Design the hub that joins a robot wheel's tyre to its drive gear, 6,000 a year. Zero is the face that meets the gear; outward is positive, in mm.

- Gear: a boss 4 long with 12 teeth, module 0.5, 7.0 over the tips, enters the hub and must turn it without slack. It also carries the inner bearing.
- Axle: fixed, 3 mm steel. The hub needs its own bearing near the outer end.
- Nut, fixed on the axle: a 4.6 neck begins at 18.4 and a 7 mm hexagon at 20.0. The wheel may float 0.2 outward before it touches the hexagon.
- Tyre: rubber, centred at 11.5, bore 20.8, bead 13.0 wide. Its sides clear anything up to 23.8 across.
- A fixed shaft and gear reach to 3.1, as near as 11.9 from the axle.

Load is 1.4 N on the tyre; torque up to 71 mN m. It runs dry.

Acetal runs dry on steel, so the hub can be its own bearing. Its rim is 21.8 mm in diameter and stretches the tyre by 1 mm. Flanges of 23.6 mm, 13 mm apart, keep the bead in place. Two mould slides form this bed, since it cannot be drawn along the axis.

The rim starts at 3.8 mm, beyond the neighbouring shaft. Inside it a 1.2 mm web joins the rim to a central tube. The walls are not even: between socket and web the tube is 2.3 to 2.6 mm thick, twice the web, since its core and its outside must both draw past the socket. It cools last and may sink or hold small voids, but the full 71 mN m stresses it to only 0.5 MPa.

The tube's inner end has a 12-tooth socket, 4.4 mm deep and 0.025 mm tight all round, so the gear's boss fits without slack. Past the socket the tube stands clear of the axle up to a bearing of 3.2 mm bore, 2.2 mm long. The tyre's middle lies between this bearing and the gear's.

A recess swallows the nut's neck, and the hub's end at 19.8 mm meets the hexagon. The flutes, three small holes and raised ring in the outer dish carry no load.

The model, in CadQuery:

```python
"""Hub. Origin on the face that meets the wheel gear."""

import math
import cadquery as cq

WALL = 1.2
DRAFT = 1
ROOT_R = 0.3
LEAD_IN = 0.3
MODULE = 0.5
PRESSURE_ANGLE = 20
DOG_TEETH = 12  # the wheel gear's boss, which drives the hub
THINNING = 0.03  # of each tooth
DOG_L = 4
DOG_PRESS = 0.05
RUNNING_PLAY = 0.2
END_PLAY = 0.4
RIM_D = 21.8
RIM_W = 15.4
FLANGE_D = 23.6
FLANGE_T = 1.2
RIM_STEP_D = 20.4
RIM_STEP = 0.7
DISH_DEPTH = 2.5
DISH_RING_D = 16.6
DISH_RING_H = 0.4
DISH_HOLE_D = 2
DISH_HOLE_PCD = 12
INNER_BOSS_D = 9
INNER_BOSS_CORE = 4.6
OUTER_BOSS_D = 7.4
FLUTES = 12  # round the outer boss
FLUTE_W = 0.9
FLUTE_DEPTH = 0.25
HUB_MID = 11.5  # from the gear's face to the middle of the tyre
HUB_L = 19.8
NECK_D = 4.6  # the nut's neck reaches into the hub and locks against the axle's shoulder
NECK_L = 1.6
AXLE_D = 3


def tan(degrees):
    return math.tan(math.radians(degrees))


def polar(radius, radians):
    return radius * math.cos(radians), radius * math.sin(radians)


def corners(face, *points):
    """The vertices of a section that lie nearest to these points."""
    return [min(face.Vertices(), key=lambda v: (v.Center() - cq.Vector(x, 0, z)).Length) for x, z in points]


def gear_outline(teeth, shift, tight=0):
    """Involute teeth with round roots; one tooth points along +x. tight: so much smaller all round."""
    alpha = math.radians(PRESSURE_ANGLE)
    pitch_r = MODULE * teeth / 2
    base_r = pitch_r * math.cos(alpha)
    tip_r = pitch_r + MODULE * (1 + shift) - tight
    root_r = pitch_r - MODULE * (1.25 - shift) - tight
    foot_r = root_r + 0.3 * MODULE
    start_r = max(base_r, foot_r)
    mid_r = (start_r + tip_r) / 2
    thickness = MODULE * (math.pi / 2 + 2 * shift * math.tan(alpha)) - THINNING - 2 * tight

    def half(radius):
        pressure = math.acos(min(base_r / radius, 1))
        return thickness / (2 * pitch_r) + math.tan(alpha) - alpha - math.tan(pressure) + pressure

    step = 2 * math.pi / teeth
    outline = cq.Workplane("XY").moveTo(*polar(foot_r, -half(foot_r)))
    for k in range(teeth):
        a = k * step
        if start_r > foot_r:
            outline = outline.lineTo(*polar(start_r, a - half(start_r)))
        outline = (
            outline.threePointArc(polar(mid_r, a - half(mid_r)), polar(tip_r, a - half(tip_r)))
            .threePointArc(polar(tip_r, a), polar(tip_r, a + half(tip_r)))
            .threePointArc(polar(mid_r, a + half(mid_r)), polar(start_r, a + half(start_r)))
        )
        if start_r > foot_r:
            outline = outline.lineTo(*polar(foot_r, a + half(foot_r)))
        outline = outline.threePointArc(polar(root_r, a + step / 2), polar(foot_r, a + step - half(foot_r)))
    return outline.close()


inner, outer = HUB_MID - RIM_W / 2, HUB_MID + RIM_W / 2
floor = outer - DISH_DEPTH
back = floor - WALL
barrel, bore, lean = RIM_D / 2 - WALL, (AXLE_D + RUNNING_PLAY) / 2, tan(DRAFT)
recess, recess_floor = NECK_D / 2 + RUNNING_PLAY, HUB_L - NECK_L - RUNNING_PLAY

profile = [
    (INNER_BOSS_CORE / 2, 0), (INNER_BOSS_D / 2, 0), (INNER_BOSS_D / 2 + back * lean / 1.5, back),
    (barrel - (back - inner) * lean, back), (barrel, inner),
    (FLANGE_D / 2, inner), (FLANGE_D / 2, inner + FLANGE_T - 0.1), (RIM_D / 2, inner + FLANGE_T),
    (RIM_D / 2, outer - FLANGE_T), (FLANGE_D / 2, outer - FLANGE_T + 0.1), (FLANGE_D / 2, outer),
    (RIM_STEP_D / 2, outer), (RIM_STEP_D / 2 - 0.1, outer - RIM_STEP), (barrel - 0.2, outer - RIM_STEP),
    (barrel - 0.3, floor + DISH_RING_H), (DISH_RING_D / 2, floor + DISH_RING_H), (DISH_RING_D / 2 - 0.1, floor),
    (OUTER_BOSS_D / 2 + 0.1, floor), (OUTER_BOSS_D / 2, HUB_L), (recess + 0.05, HUB_L), (recess, recess_floor),
    (bore, recess_floor), (bore, back + LEAD_IN), (INNER_BOSS_CORE / 2 - back * lean / 1.5, back),
]
section = cq.Face.makeFromWires(cq.Wire.makePolygon([cq.Vector(x, 0, z) for x, z in profile], close=True))
section = section.fillet2D(
    ROOT_R,
    corners(section, (INNER_BOSS_D / 2, back), (barrel, back), (barrel, floor), (OUTER_BOSS_D / 2, floor),
            (RIM_STEP_D / 2, outer - RIM_STEP), (RIM_D / 2, inner + FLANGE_T), (RIM_D / 2, outer - FLANGE_T)),
)
hub = cq.Workplane(obj=cq.Solid.revolve(section, 360, cq.Vector(0, 0, 0), cq.Vector(0, 0, 1)))

dog = gear_outline(DOG_TEETH, 0, DOG_PRESS / 2).extrude(DOG_L + END_PLAY)
dish_holes = (
    cq.Workplane("XY", origin=(0, 0, back))
    .polarArray(DISH_HOLE_PCD / 2, 0, 360, 3)
    .circle(DISH_HOLE_D / 2)
    .extrude(WALL)
)
flute = cq.Solid.makeCone(FLUTE_W / 2 - 0.05, FLUTE_W / 2, HUB_L - floor)
flutes = (
    cq.Workplane("XY", origin=(0, 0, floor + DISH_RING_H))
    .polarArray((OUTER_BOSS_D + FLUTE_W) / 2 - FLUTE_DEPTH, 180 / FLUTES, 360, FLUTES)
    .eachpoint(lambda loc: flute.moved(loc), useLocalCoordinates=True)
)

result = hub.cut(dog).cut(dish_holes).cut(flutes)
```
